Inside a folding handle, a spring must press on a small rocker that reopens the scissors. Datum: midway between the handle posts, x toward the tail.

The rocker turns on a post at (0, 5). Its R1.3 heel reaches 2.5 mm from the post's centre with the scissors open and 3.1 mm with them closed; folding the handle raises that to 3.8 mm. I want about 28 N, 54 N and no more than 80 N there, over 20,000 cuts.

The handle gives you a 2 mm rivet at (50.2, 5.9) and a floor with its inner face at y = 9.4, from x = 22.5 to 42.5, with 1.2 mm bends along both sides. Your layer is 1.5 mm thick, against the front wall. Cams in the next layer sweep past the inner face near the post. The other handle's spring passes between the posts, which are 10 mm apart, so keep the free tip slim.

200,000 a year; sweat and rain.

A flat bar in the 1.5 mm layer, pinned at the tail and bending over the floor, gives this force without taking thickness. It is blanked from 420 stainless and hardened to about 50 HRC.

Unbent, its face lies 1.8 mm from the post's centre, so the heel still lifts it by about 0.7 mm with the scissors open. The arm deepens toward the root. At the 76 N peak, a 1.5 × 2.2 mm section 14 mm from the load sees about 880 MPa; closing the scissors, with the load about 2 mm nearer, brings about 540.

Round the floor's front end the bar has a step and an R1 throat, which keeps it off the floor for the first few millimetres and lengthens the part that bends. A 1.1 mm chamfer clears the front bend.

The free end tapers to a 0.9 mm finger, so that it passes the other spring. Its inner face is ground back 0.2 mm to miss the neighbouring cams. The face under the heel is broached smooth.

The model, in OpenSCAD:

```openscad
// Short rocker spring.

$fn = 96;
ARC_STEPS = 16;  // facets of each rounded corner
EPS = 0.01;

SHEET = 0.8;  // the handle's folded sheet
BLADE_T = 1.5;  // scissor blades, rockers and their springs
PIVOT_Y = 5.0;
LONG_PIVOT = [0, -PIVOT_Y];
SHORT_TAIL = [50.2, 5.9];
TAIL_D = 2.0;
// off the inner face of a scissor spring's tip, so that it misses its neighbour's cam
RELIEF = 0.2;
RELIEF_X = 7.0;
FLOOR_X0 = 22.5;
SHORT_BACK = 10.2;
SHORT_FLOOR = SHORT_BACK - SHEET;
// the spring straddles the floor
STEP_X = FLOOR_X0 - 0.05;
BUMP_X = 43.3;
// the step's corner lies beyond the floor's outer face
STEP_H = 1.1;
STEP_R = 0.3;
// a round throat at the step's root, which rises to the seat
THROAT_R = 1.0;
THROAT_X = 24.5;
SEAT_X = 29.5;
SEAT_CHAMFER = 1.1;  // clears the channel's bends, also at the spring's full lift

// Corners are [x, y, radius]
function mirrored(corners) =
    [for (i = [len(corners) - 1 : -1 : 0]) [corners[i][0], -corners[i][1], corners[i][2]]];

// The step and throat of a spring that lies above its floor.
function spring_step(floor_y) = [
    [STEP_X, floor_y - STEP_H, STEP_R],
    [STEP_X, floor_y + THROAT_R, THROAT_R],
    [THROAT_X, floor_y + THROAT_R, 6],
    [SEAT_X, floor_y, 4]
];

SHORT_NOSE = [[42, 0.9, 18], [49, 2.9, 40], [55, 5.4, 0.4], [49.3, 9.2, 9], [43.9, 9.2, 0.8]];
WHEEL_OVER = 1.0;  // the wheel that grinds the chamfer runs on past the edge
// the broached flat that a rocker's heel runs on
CAM_FACE = LONG_PIVOT[1] - 1.8;
CAM_FACE_X = 4.5;
// blanked wide and broached to a taper, so that it passes the other handle's spring in unfolding
FINGER_X = -1.5;
FINGER_W = 0.9;
ROCKER_TIP = [
    [8, -7.3, 10],
    [CAM_FACE_X, CAM_FACE, 10],
    [FINGER_X, CAM_FACE, 0.6],
    [FINGER_X, CAM_FACE - FINGER_W, 0.2]
];
// fills the frame's nose, for a full wall round the rivet
SHORT_EYE = [[SHORT_NOSE[2][0], SHORT_NOSE[2][1], 0.6], [49.6, 9.0, 16]];
SHORT_SEAT = concat(
    SHORT_EYE,
    [[BUMP_X, 10.2, 0.4], [BUMP_X, SHORT_FLOOR, 0]],
    mirrored(spring_step(-SHORT_FLOOR)),
    [[6, 9.15, 40]]
);
SHORT_ROCKER_SPRING = concat(
    mirrored(ROCKER_TIP),
    [[16, 7.7, 10], [22, 5.1, 6], [46, 7.1, 3], [49.3, 3.0, 2]],
    SHORT_SEAT
);

function unit(v) = v / norm(v);
function point(corner) = [corner[0], corner[1]];

// The points of one corner, rounded between its neighbours
function rounded(before, corner, after, r) =
    r == 0 ? [corner] :
    let (
        back = unit(before - corner),
        ahead = unit(after - corner),
        half = acos(back * ahead) / 2,
        inward = unit(back + ahead),
        centre = corner + inward * r / sin(half),
        middle = atan2(-inward[1], -inward[0]),
        sweep = sign(cross(ahead, back)) * -(180 - 2 * half)
    )
    [for (i = [0 : ARC_STEPS])
        let (a = middle - sweep * (i / ARC_STEPS - 0.5) * sign(1))
        centre + r * [cos(a), sin(a)]];

// A closed outline with rounded corners.
module profile(corners) {
    n = len(corners);
    polygon([
        for (i = [0 : n - 1])
            each rounded(
                point(corners[(i + n - 1) % n]),
                point(corners[i]),
                point(corners[(i + 1) % n]),
                corners[i][2]
            )
    ]);
}

module spring() {
    linear_extrude(BLADE_T)
        difference() {
            profile(SHORT_ROCKER_SPRING);
            translate(SHORT_TAIL) circle(d = TAIL_D);
        }
}

// The chamfer on the edge of a spring that lies in the channel's front bend
module wedge() {
    z = BLADE_T - SEAT_CHAMFER;
    face = BLADE_T + 0.1;
    translate([STEP_X, 0, 0])
        rotate([90, 0, 90])
            linear_extrude(BUMP_X - STEP_X)
                polygon([
                    [SHORT_FLOOR + WHEEL_OVER, z - WHEEL_OVER],
                    [SHORT_FLOOR + WHEEL_OVER, face],
                    [SHORT_FLOOR - (face - z), face]
                ]);
}

module relief() {
    translate([-RELIEF_X, SHORT_FLOOR - RELIEF_X, -EPS])
        cube([2 * RELIEF_X, 2 * RELIEF_X, RELIEF + EPS]);
}

difference() {
    spring();
    wedge();
    relief();
}
```
